On a spindle that turns a wafer chuck at 3,000 rpm, this part sits on the shaft's shoulder, sets the height of the chuck and keeps rinse water out of the bearing below. Measured up from that shoulder, the shaft is 19.94 mm across below it and 13.97 mm above; the chuck's 30 mm hub rests at 6 mm, its disc begins at 37 mm, and its M4 set screw, at 16 mm, stands out to a radius of 18.5 mm, while the fixed bearing cap has its flange at -72 mm and a collar 27 mm across that ends at -64 mm. A baffle with a 44 mm bore slides up and down around the part, which is wetted by ultrapure water that also reaches the wafer; 80 are made a year.

Everything here is round and on one axis, so the part is turned from 316 bar, cross-drilled once, and electropolished for the ultrapure water.

A 6 mm web rests on the shoulder and carries the hub, which sets the chuck's height. Below it a 20 mm bore fits the shaft with 0.06 mm of play. Above it a 30.2 mm pocket surrounds the hub and ends 1 mm short of the chuck's disc.

The bearing is protected without a rubbing seal. The lower end is a skirt with a 30 mm bore that overlaps the cap's collar by 6 mm, 1.5 mm away from it all round. Water that runs down the outside meets 314² × 0.02 = 2,000 m/s², about 200 g, and is flung off before it can climb over the collar.

The 40 mm outside diameter leaves 2 mm to the baffle. The set screw stands in the 4.5 mm cross hole, so the sleeve must turn with the chuck.

CAD program (CadQuery, mm):

```python
"""Spindle sleeve. Heights count from the floor under the machine; the shaft's shoulder lies at z = 1262."""

import cadquery as cq

SPINDLE_SHOULDER = 1262
CHUCK_HUB_R = 15
CHUCK_FOOT = 1268
CHUCK_SCREW_Z = 1278
CHUCK_UNDER, SKIRT_R, SKIRT_ZS = 1299, 15, (1192, 1200)
CLEARANCE = {3: 3.4, 4: 4.5, 5: 5.5, 6: 6.6, 8: 9}


def turned(profile):
    """A profile of (radius, z) revolved about z."""
    return cq.Workplane("XZ").polyline(profile).close().revolve(360, (0, 0, 0), (0, 1, 0))


sleeve = turned([(10, SKIRT_ZS[1]), (SKIRT_R, SKIRT_ZS[1]), (SKIRT_R, SKIRT_ZS[0]), (20, SKIRT_ZS[0]), (20, CHUCK_UNDER - 1), (CHUCK_HUB_R + 0.1, CHUCK_UNDER - 1),
                 (CHUCK_HUB_R + 0.1, CHUCK_FOOT), (7.5, CHUCK_FOOT), (7.5, SPINDLE_SHOULDER), (10, SPINDLE_SHOULDER)])
sleeve = sleeve.cut(cq.Workplane("YZ", origin=(12, 0, CHUCK_SCREW_Z)).circle(CLEARANCE[4] / 2).extrude(9))

result = sleeve
```
